This body forms four RJ45 ports (IEC 60603-7, latch up, 13.97 mm apart) on a network card and insulates their contacts; from the board's front edge and underside, a metal shield encloses it from x = -4.75 to 27.25, z = -0.55 to 11.65 and 57.2 mm across, and two shield tabs enter its sides by 0.4 mm at x = 24.5, z = 6. To touch a screened plug, a shield spring 2 mm wide folds into each side of every port at z = 6.05 and reaches back to x = 0.7; each pair is 12.6 mm wide over its outsides. Ports are 11.9 x 6.8 mm with their floor at z = 2.65, latch steps 6.3 and 4.06 mm wide, a catch 2.4 mm and a plug stop 8.7 mm behind the face at x = -5; in each, eight sprung contacts at 1.02 mm fold down to z = 0.56 and press their 0.45 mm wide tips up at z = 4.4. From behind come contact blocks and magnetics up to 12.2 mm wide, starting at x = 6.1, and light pipes 1.6 mm wide at z = 10.4, 5.1 mm either side of each port's middle; the 1.57 mm board supports it behind x = 13 and has 1.5 mm holes at x = 16.5, y = ±13.97.

One moulding for four ports keeps their pitch exact. Glass-filled V-0 nylon is stiff enough for thin walls and insulates the contacts.

The mould parts at x = 6.1, and cores reach in from front and rear. The front cores form the mouths. The rear cores form everything that faces backward: the latch catches, the light pipes' channels, and a well 8.6 mm wide for the folded contacts. About 1 mm of unbroken floor remains between that well and the shield.

Each contact tip has its own slot, 0.55 mm wide, with a roof at z = 4.4 as its stop. The teeth between the slots are only 1 mm deep, so they fill.

Rear pockets are 12.3 mm wide at their front and widen with the draft, so the walls between ports thin from 1.67 mm to 1.3 mm at the rear. Two 1.4 mm pegs stand under these walls and locate the housing in the board; a slide forms them. Half a degree of draft frees the cores, and shallow recesses in the sides clear the shield's tabs.

The model, in FreeCAD:

```python
"""Jack housing."""

from math import radians, tan

import FreeCAD as App
import Part
from FreeCAD import Vector

DRAFT = 0.5
SLOPE = tan(radians(DRAFT))
SIDES = (1, -1)
PLAY = 0.2  # round a moulding; half of it where the moulding is located
BOARD_T = 1.57
PORT_PITCH = 13.97
PORTS = [(i - 1.5) * PORT_PITCH for i in range(4)]
FACE, JACK_REAR, JACK_W, JACK_BOTTOM, JACK_TOP = -5, 27.5, 57.7, -0.8, 11.9
SHIELD_T = 0.25
PORT_W, PORT_H, PORT_FLOOR = 11.9, 6.8, 2.65
PORT_Z = PORT_FLOOR + PORT_H / 2
LATCH_W, LATCH_H, LEVER_W, LEVER_H = 6.3, 8.1, 4.06, 9.2
CATCH_X = FACE + 2.4
STOP_X, WALL_X = CATCH_X + 6.3, CATCH_X + 8.7
POCKET_W, POCKET_Z, FLOOR_X = 12.3, 0.45, 10  # an unbroken floor parts the contacts from the earthed metal below
WELL_X, WELL_W = -3.5, 8.6  # the contacts' bends lie in it, under the port's floor
COMB_BOTTOM, COMB_ROOF, COMB_TOP, COMB_SLOT = 3.4, 4.4, PORT_Z, 0.55  # a slot for each contact's tip
CONTACT_PITCH = 1.02
CONTACTS = [(i - 3.5) * CONTACT_PITCH for i in range(8)]
INSERT_L = 2.4
MODULE_NOSE = 4
MODULE_X = WALL_X + INSERT_L
HEEL_X = MODULE_X + MODULE_NOSE  # behind it the jack stands on the board
JACK_PEGS, JACK_PEG_D, JACK_PEG_END = [(16.5, s * PORT_PITCH) for s in SIDES], 1.4, -1.4  # they enter first
PIPE_Y = 5.1
PIPE_Z = 10.4
PIPE_W = 1.6
PIPES = [port + s * PIPE_Y for port in PORTS for s in SIDES]
SCREEN_W = 2
SCREEN_L = 5.7
SCREEN_ROOM = 13
CORNER_R = 1
LAP_L = 2.5
CLAW_X, CLAW_Z, CLAW_W, CLAW_DEPTH = JACK_REAR - LAP_L - 0.7, 6, 2, 0.65


def block(x, y, z):
    """A box between two values on each axis."""
    size = [abs(b - a) for a, b in (x, y, z)]
    return Part.makeBox(*size, Vector(min(x), min(y), min(z)))


def about(middle, width):
    return middle - width / 2, middle + width / 2


def drafted(x, places, width, low, high, length, more):
    """Rectangular cores, of the given size at x and larger by more on each side at their far end."""
    cores = []
    for y in places:
        left, right = about(y, width)
        core = Part.makeWedge(
            low, x, left, left - more, low - more,
            high, x + length, right, right + more, high + more,
        )
        # the wedge's x, y and z become z, x and y
        core.Placement = App.Placement(Vector(0, 0, 0), App.Rotation(Vector(1, 1, 1), -120))
        cores.append(core)
    return Part.makeCompound(cores)


def narrowing(x, places, width, low, high, length):
    """Drafted rectangular cores, widest at x."""
    return drafted(x, places, width, low, high, length, -length * SLOPE)


def widening(x, places, width, low, high, length):
    """Drafted rectangular cores, of the given size at x and wider behind it."""
    return drafted(x, places, width, low, high, length, length * SLOPE)


def plug_cavities():
    """The RJ45 openings: the plug's body, two steps for its latch, and room for the shield's springs that touch a screened plug."""
    more = 0.05
    rooms = [
        (PORT_W + 2 * more, PORT_FLOOR - more, PORT_FLOOR + PORT_H + more, STOP_X - FACE),
        (LATCH_W + 2 * more, PORT_Z, PORT_FLOOR + LATCH_H + more, CATCH_X - FACE),
        (LEVER_W + 2 * more, PORT_Z, PORT_FLOOR + LEVER_H + more, CATCH_X - FACE),
        (SCREEN_ROOM, *about(PORT_Z, SCREEN_W + 2 * PLAY), SCREEN_L + 0.5),
    ]
    return [narrowing(FACE, PORTS, w, low, high, depth) for w, low, high, depth in rooms]


def rear_cores():
    """Cored from behind: the contacts' well and comb, room for the latch, and the light pipes' channels."""
    slots = [port + y for port in PORTS for y in CONTACTS]
    rooms = [
        (WELL_X, PORTS, WELL_W, POCKET_Z + (WALL_X - WELL_X) * SLOPE, COMB_BOTTOM),
        (STOP_X - 0.1, slots, COMB_SLOT, PORT_FLOOR, COMB_ROOF),
        (CATCH_X, PORTS, LATCH_W, COMB_TOP, JACK_TOP),
        (FACE + SHIELD_T, PIPES, PIPE_W + PLAY / 2, PIPE_Z, JACK_TOP),
    ]
    return [widening(x, places, w, low, high, WALL_X - x) for x, places, w, low, high in rooms]


width, bottom, top = JACK_W - 2 * SHIELD_T, JACK_BOTTOM + SHIELD_T, JACK_TOP - SHIELD_T
front, back = FACE + SHIELD_T - WALL_X, JACK_REAR - SHIELD_T - WALL_X


def section(distance):
    """The housing's rounded outline at a distance from the parting plane, drawn in XY."""
    inset = abs(distance) * SLOPE
    side, low, high = width / 2 - inset, bottom + inset, top - inset
    r_low, r_high = CORNER_R + 0.1 - inset, 0.4 - inset
    corners = [
        (side - r_low, low + r_low, r_low, 270),
        (side - r_high, high - r_high, r_high, 0),
        (r_high - side, high - r_high, r_high, 90),
        (r_low - side, low + r_low, r_low, 180),
    ]
    arcs = [
        Part.makeCircle(r, Vector(x, y, distance), Vector(0, 0, 1), angle, angle + 90)
        for x, y, r, angle in corners
    ]
    edges = []
    for i, arc in enumerate(arcs):
        following = arcs[(i + 1) % len(arcs)]
        edges += [arc, Part.makeLine(arc.Vertexes[-1].Point, following.Vertexes[0].Point)]
    return Part.Wire(edges)


housing = Part.makeLoft([section(front), section(0), section(back)], True, True)
# the outline's x, y and z become y, z and x
housing.Placement = App.Placement(Vector(WALL_X, 0, 0), App.Rotation(Vector(1, 1, 1), 120))
front_face = min(housing.Faces, key=lambda f: f.CenterOfMass.x)
housing = housing.makeChamfer(0.15, front_face.Edges)

# its rear stands on the board
housing = housing.cut(widening(HEEL_X, [0], JACK_W, BOARD_T - top, BOARD_T, back))

# pockets for inserts and magnetics, which the shield roofs
housing = housing.cut(widening(WALL_X, PORTS, POCKET_W, POCKET_Z, POCKET_Z + JACK_TOP, back))
for y in PORTS:
    housing = housing.cut(block((FLOOR_X, HEEL_X), about(y, POCKET_W), (JACK_BOTTOM, BOARD_T)))

for core in plug_cavities() + rear_cores():
    housing = housing.cut(core)

for s in SIDES:  # room for the rear shield's claws
    housing = housing.cut(
        block(
            (CLAW_X, JACK_REAR),
            (s * (JACK_W / 2 - CLAW_DEPTH - 0.05), s * JACK_W),
            about(CLAW_Z, CLAW_W + 2 * PLAY),
        )
    )

pegs = [
    Part.makeCylinder(JACK_PEG_D / 2, PORT_FLOOR - JACK_PEG_END, Vector(x, y, JACK_PEG_END))
    for x, y in JACK_PEGS
]
housing = housing.multiFuse(pegs).removeSplitter()
peg_ends = [e for e in housing.Edges if abs(e.CenterOfMass.z - JACK_PEG_END) < 0.001]
housing = housing.makeChamfer(0.35, peg_ends)

result = housing
Part.show(result)
```
